Inside a driverless stacker's closed right-hand wall, 8 mm steel, a 288 kg battery stops against two 50 mm rubber buffers, 378 mm behind the fork heel and 300 and 620 mm above the floor. Design the piece that backs that stretch of wall from outside and takes the scrapes of passing pallets; its neighbours leave it free from 183 to 439 mm behind the heel and from 164 to 760 mm above the floor, and it may stand out by 20 mm at most. The truck works indoors, people brush past it, and 200 are needed a year.

This only has to add metal over both buffers and offer nothing to catch on, so a flat plate is enough. I cut it by laser from 3 mm S235 and weld it to the wall round its rim. It is 238 × 500 mm, from 195 to 433 mm behind the heel and from 180 to 680 mm up. That covers both buffers with at least 30 mm to spare on every side, and leaves 6 mm to the nearest neighbour, at 439 mm. The weld sets that gap: a fillet with 3 mm legs takes half of it and leaves 3 mm free. A plate that is 3 mm wider, with its edge at 436 mm, has no room for the weld, because the fillet fills the whole gap. There are no holes and no screw heads. The corners have a 10 mm radius and the edges are broken by 0.3 mm, because hands and clothes touch them. At 3 mm it stays far inside the 20 mm allowed.

The model, in CadQuery:

```python
"""Side cover."""

import cadquery as cq

EDGE_BREAK = 0.3
DOOR_X, DOOR_Z, DOOR_T = (-433, -195), (180, 680), 3  # 6 from the neighbour at -439, for a weld of 3 and 3 free

door = (
    cq.Workplane("XZ")
    .center(sum(DOOR_X) / 2, sum(DOOR_Z) / 2)
    .rect(DOOR_X[1] - DOOR_X[0], DOOR_Z[1] - DOOR_Z[0])
    .extrude(DOOR_T)
    .edges("|Y")
    .fillet(10)
    .faces("|Y")
    .edges()
    .chamfer(EDGE_BREAK)
)

result = door
```
